Could you design the small contact piece of a length gauge? The operator lays the end of a rod or strip against it before each bend, so that every part gets the same leg length. The push is only that of a hand.

It is carried by a swinging link of 1.2 mm steel strip, 12 mm wide. The link's end is curled into an eye with a 6.2 mm bore, open along one side, so the eye can spring a little. The eye's axis is parallel to the stock. The piece faces the stock on one side of the link and must stay fixed in the eye without any loose fastener, and it may not creep along the axis when pushed. Stock is from 1.6 to 8 mm thick. Order quantity: 300 a year.

The stock's end needs a flat target, and the push must end on a shoulder. A headed button does both. Its head is 9.5 mm across, wider than the thickest stock, and 8.5 mm long, which brings the contact face clear of the link. The back of the head rests against the edge of the eye, so a push from the stock cannot move it.

The shank is 12 mm long, the full width of the link. It is 6.25 mm in diameter, 0.05 mm over the bore, and knurled. The curled eye opens slightly as the shank is pressed in and grips it without a screw.

With so little load, free-cutting steel turned from bar is enough, and the whole piece comes off the lathe in one setting. Both outer ends have a 0.5 mm chamfer, which also starts the shank in the eye.

The part in OpenSCAD (millimetres):

```openscad
// Gauge stop.

$fn = 96;

EDGE = 0.5;
LINK_W = 12;
EYE_D = 6.2;
BUTTON_D = 9.5;
BUTTON_L = 8.5;
SHANK_D = EYE_D + 0.05;

rotate_extrude()
    polygon([
        [0, -BUTTON_L],
        [BUTTON_D / 2 - EDGE, -BUTTON_L],
        [BUTTON_D / 2, -BUTTON_L + EDGE],
        [BUTTON_D / 2, 0],
        // knurled
        [SHANK_D / 2, 0],
        [SHANK_D / 2, LINK_W - EDGE],
        [SHANK_D / 2 - EDGE, LINK_W],
        [0, LINK_W]
    ]);
```
